- The innermost piece of a dry-type transformer coil: the windings are wound on it, and it insulates them from the earthed core leg.
- Core leg inside: 80 x 114 mm. Wedges fill 3 mm on each 80 mm-apart side and 5 mm at front and back.
- First winding outside: aluminium strip, 210 high, with a 12 mm margin at each end.
- Support blocks bear on both ends of the coil, 234 apart.
- Voltage: 240 V system, 10 kV impulse.
- Heat: 190 °C average winding temperature on the hottest day, with hot spots to 220 °C.
- It is varnished and baked with the coil. 4,000 a year.

Heat rules out ordinary moulded plastics, and steel would be a shorted turn round the leg. I wind the tube from glass cloth of thermal class 220 on a rectangular former; the coil's varnish then bonds it to the first winding. A former is cheap and makes the bore directly.

The bore is the leg plus the wedge gaps: 80 + 2 x 3 = 86 by 114 + 2 x 5 = 124 mm, with 2 mm corner radii. The wall is 2 mm, solid insulation with no joint for a surge to find; the impulse test has to prove it. Outside, the corners come to 4 mm radius, which the strip follows.

The tube is 234 long, as tall as the whole coil. It therefore runs 12 mm past the winding at both ends, and a surge must creep along that margin before it reaches the core. Plain ends let the blocks bear squarely.

The model, in build123d:

```python
"""Coil tube."""

from build123d import *

LAYER_TURNS = 21
TURN_PITCH = 10
MARGIN = 12
WINDING_H = LAYER_TURNS * TURN_PITCH
COIL_H = WINDING_H + 2 * MARGIN
BORE = (43, 62, 2)  # half width, half depth and corner radius of the tube's bore
TUBE_WALL = 2


def grown(outline, build, end_duct=0):
    """A coil outline after a further build all round and a duct at front and back."""
    half_w, half_d, radius = outline
    return half_w + build, half_d + build + end_duct, radius + build


def band(inner, outer):
    """The room between two coil outlines."""
    with BuildSketch() as room:
        for (half_w, half_d, radius), mode in ((outer, Mode.ADD), (inner, Mode.SUBTRACT)):
            RectangleRounded(2 * half_w, 2 * half_d, radius, mode=mode)
    return room.sketch


inner = BORE
wall = TUBE_WALL

with BuildPart() as tube:
    extrude(band(inner, grown(inner, wall)), COIL_H)

result = tube.part
```
